The robot collects beach litter with a scoop carried beside its right track. You have the scoop: one this year.

Measure outwards from the track's outer face and up from the ground. The boom is two wooden strips, 25 x 5 mm, lying flat. The inner one runs out to 91.5 mm with its underside 80 mm up. The outer one runs from 29.5 to 323.5 mm, 5 mm lower and 6 mm further forward. Each must support one side of the scoop, and both slide in endwise. Keep at least 10 mm from the track.

Clean a strip 240 mm wide or more. Keep litter of 3 mm and over, up to 0.1 kg, and let dry sand fall through. The front edge slides on the sand and may catch with 8 N. Weight counts, as it hangs far out. There is no money for a mould, and our filament printer's bed is 250 mm square.

A 240 mm strip plus walls already crowds a 250 mm bed, and I want some margin. So the scoop is sintered in nylon powder as one piece, 270 mm wide and 264 mm between the cheeks.

Cheeks and top bar are 3 mm thick and the floor 2 mm, about 0.23 kg in all. The cheeks taper from a 147 mm deep floor to a 37 mm bar at 191 mm height, which ties them together.

The floor has 53 x 28 holes of 2 mm, about 5 mm apart. They hold 3 mm pieces, but with a heel open across all 264 mm, driving on would push the litter out behind. So a back wall stands between the cheeks, flush with the heel, 2 mm thick and 60 mm high, which takes about 0.03 kg of the weight. Dry sand gathers against it too, and falls through the floor only once the scoop is lifted. Heaped to the wall's top it would weigh about 1 kg (264 x 58 x 89 mm / 2, at 1.5 kg per litre), ten times the litter, so lift the scoop often, well before that. Only 12% of the floor is open, so damp sand will pass slowly. The front lip is bevelled to 0.4 mm over 6 mm, to slide under litter.

Each cheek has a window that fits its own strip with 0.6 mm of play. The window narrows to 20 mm above the strip, and these shoulders rest on the wood.

CAD program (CadQuery, mm):

```python
"""Scoop. x = 0 is its middle, 151.5 mm out from the track's outer face; -x points outwards, -y forwards, and z = 0 is the ground."""

import cadquery as cq

SCOOP_W = 270
SCOOP_H = 191
SCOOP_Z = 0
SCOOP_LIP, SCOOP_HEEL, BAR_DEPTH = -86, 61, 37
CHEEK_T, FLOOR_T, SCOOP_R, BEVEL_L, BEVEL_T = 3, 2, 2, 6, 0.4
BACK_WALL_H = 60  # from the ground; as thick as the floor
SIEVE_D, SIEVE_PITCH, SIEVE_COUNT, SIEVE_Y = 2, (4.9, 5), (53, 28), -11
STRIP_W, STRIP_T, STRIP_PLAY = 25, 5, 0.6
OUTER_Y, INNER_Y, BOOM_Z = 25.5, 31.5, 80  # the strips' middles, and the face on which they are lapped
CHEEK_WINDOW_W, CHEEK_WINDOW_TOP = 20, 110

top, inside = SCOOP_Z + SCOOP_H, SCOOP_W - 2 * CHEEK_T
frame = (
    cq.Workplane("XZ", origin=(0, SCOOP_HEEL, SCOOP_Z))
    .rect(SCOOP_W, SCOOP_H, centered=(True, False))
    .extrude(SCOOP_HEEL - SCOOP_LIP)
    .edges("|Y and >Z")
    .fillet(SCOOP_R + CHEEK_T)
)
opening = (
    cq.Workplane("XZ", origin=(0, SCOOP_HEEL, SCOOP_Z + FLOOR_T))
    .rect(inside, SCOOP_H - FLOOR_T - CHEEK_T, centered=(True, False))
    .extrude(SCOOP_HEEL - SCOOP_LIP)
    .edges("|Y")
    .fillet(SCOOP_R)
)
# the cheeks taper to the top bar
taper = (
    cq.Workplane("YZ")
    .polyline([(SCOOP_LIP, SCOOP_Z + FLOOR_T + SCOOP_R + 1), (SCOOP_HEEL - BAR_DEPTH, top), (SCOOP_LIP, top)])
    .close()
    .extrude(SCOOP_W / 2, both=True)
)
# bevel of the digging lip
bevel = (
    cq.Workplane("YZ")
    .polyline([(SCOOP_LIP, SCOOP_Z + BEVEL_T), (SCOOP_LIP + BEVEL_L, SCOOP_Z + FLOOR_T), (SCOOP_LIP, SCOOP_Z + FLOOR_T)])
    .close()
    .extrude(inside / 2 - SCOOP_R, both=True)
)
# the back wall keeps the litter in
back_wall = cq.Workplane("XY", origin=(0, SCOOP_HEEL - FLOOR_T, SCOOP_Z)).box(
    SCOOP_W, FLOOR_T, BACK_WALL_H, centered=(True, False, False)
)
scoop = frame.cut(opening).cut(taper).cut(bevel).union(back_wall)

for side, y, bottom in ((-1, OUTER_Y, BOOM_Z - STRIP_T), (1, INNER_Y, BOOM_Z)):
    # the window's shoulders bear on the boom
    shoulders = (
        cq.Workplane("YZ", origin=(side * SCOOP_W / 2, y, bottom - STRIP_PLAY))
        .rect(STRIP_W + STRIP_PLAY, STRIP_T + STRIP_PLAY, centered=(True, False))
        .extrude(-side * CHEEK_T)
    )
    window = (
        cq.Workplane("YZ", origin=(side * SCOOP_W / 2, y, bottom))
        .rect(CHEEK_WINDOW_W, CHEEK_WINDOW_TOP - bottom, centered=(True, False))
        .extrude(-side * CHEEK_T)
    )
    scoop = scoop.cut(shoulders).cut(window)

sieve = (
    cq.Workplane("XY", origin=(0, SIEVE_Y, SCOOP_Z - FLOOR_T / 2))
    .rarray(*SIEVE_PITCH, *SIEVE_COUNT)
    .circle(SIEVE_D / 2)
    .extrude(2 * FLOOR_T)
)
result = scoop.cut(sieve)
```
